First gear of a crawler's gearbox needs its driven wheel: a 3 to 1 reduction from a 17-tooth pinion of module 3, 14 mm wide, at 102 mm between shafts. The wheel sits on a hexagon shaft 27 mm across flats, between spacer tubes of 35 mm outside and 32 mm inside diameter. The pinion slides into mesh from either side with the machine standing; in neutral its middle is 16 mm from the wheel's middle, and the two must not touch. The wheel carries up to 69 N m at about 540 rpm in splashed oil. Yearly need: 400.

Three times 17 teeth makes 51, and module 3 then gives exactly 102 mm between shafts.

The neutral position limits the width. With both gears 14 mm wide, 16 mm between their middles leaves a gap of 2 mm. The load would allow less: 69 N m / 76.5 mm is only 0.9 kN at the teeth.

Sliding into mesh is what wears this wheel, as tooth ends strike each other. So it is 16MnCr5, hobbed and case-hardened, and a 118° countersink in every gap points the tooth ends. Both faces have them, because the pinion comes from both sides.

The bore is a broached hexagon of 27.15 mm, which slips on to the bright bar and carries the torque without a key. The spacers hold the wheel sideways, so it needs no hub and stays a plain disc.

CAD program (CadQuery, mm):

```python
"""Fixed gear 51."""

from math import acos, atan2, cos, degrees, hypot, pi, radians, sin, tan
import cadquery as cq

HEX_PLAY = 0.15  # across the flats of a broached hexagon
POINTING_D, POINTING_ANGLE = 11.2, 118


def polar(start, length, angle):
    return (start[0] + length * cos(radians(angle)), start[1] + length * sin(radians(angle)))


SHAFT_HEX = 27
CHANGE_M = 3
GEAR_W = 14


def backlash(module):
    return 0.06 * module


def teeth(gear, module, count, width):
    """Cuts the gaps that a 20 degree hob leaves; a tooth stands on +X."""
    r, alpha, nose = module * count / 2, radians(20), 0.3 * module
    deep = 1.25 * module - nose
    land = pi * module / 4 + backlash(module) / 2 - 1.25 * module * tan(alpha) - nose * (1 - sin(alpha)) / cos(alpha)
    flank = []
    for beta in (k * (pi / 2 - alpha) / 5 for k in range(6)):
        side, rise = deep * tan(beta) + nose * sin(beta), r - deep - nose * cos(beta)
        flank.append((hypot(side, rise), atan2(side, rise) + (land - deep * tan(beta)) / r))
    start, tip, base = max(flank[-1][0], r * cos(alpha)), r + 1.15 * module, r * cos(alpha)
    for radius in (start + (tip - start) * k / 6 for k in range(1, 7)):
        roll = acos(base / radius)
        flank.append((radius, (pi * module / 4 + backlash(module) / 2) / r + tan(roll) - roll - tan(alpha) + alpha))
    step = 360 / count
    rim = cq.Workplane("XY").workplane(offset=-width)
    rim = rim.moveTo(*polar((0, 0), tip, step / 2 - degrees(flank[-1][1])))
    for middle in ((k + 0.5) * step for k in range(count)):
        left, right = ([polar((0, 0), radius, middle + way * degrees(angle)) for radius, angle in flank] for way in (1, -1))
        rim = (
            rim.spline(right[-2::-1], includeCurrent=True)
            .threePointArc(polar((0, 0), flank[0][0], middle), left[0])
            .spline(left[1:], includeCurrent=True)
            .lineTo(*polar((0, 0), tip, middle + step - degrees(flank[-1][1])))
        )
    return gear.intersect(rim.close().extrude(2 * width))


def pointed(gear, module, count, width):
    """Points the teeth at each end."""
    deep = POINTING_D / 2 / tan(radians(POINTING_ANGLE / 2))
    upper = cq.Solid.makeCone(0, 0.51 * POINTING_D, 1.02 * deep, pnt=cq.Vector(0, 0, width / 2 - deep))
    lower = upper.rotate(cq.Vector(0, 0, 0), cq.Vector(1, 0, 0), 180)
    gaps = cq.Workplane("XY").polarArray(module * count / 2, 180 / count, 360, count)
    for sink in (upper, lower):
        gear = gear.cut(gaps.eachpoint(lambda loc: sink.moved(loc), True))
    return gear


def tip(module, count):
    return module * (count + 2)


def hex_gear(module, count, width, size):
    """A gear on a broached hexagon."""
    gear = (
        cq.Workplane("XY")
        .workplane(offset=-width / 2)
        .circle(tip(module, count) / 2)
        .polygon(6, (size + HEX_PLAY) / cos(pi / 6))
        .extrude(width)
        .edges("%CIRCLE")
        .chamfer(0.5)
    )
    gear = teeth(gear, module, count, width)
    return pointed(gear, module, count, width)


count = 51

result = hex_gear(CHANGE_M, count, GEAR_W, SHAFT_HEX)
```
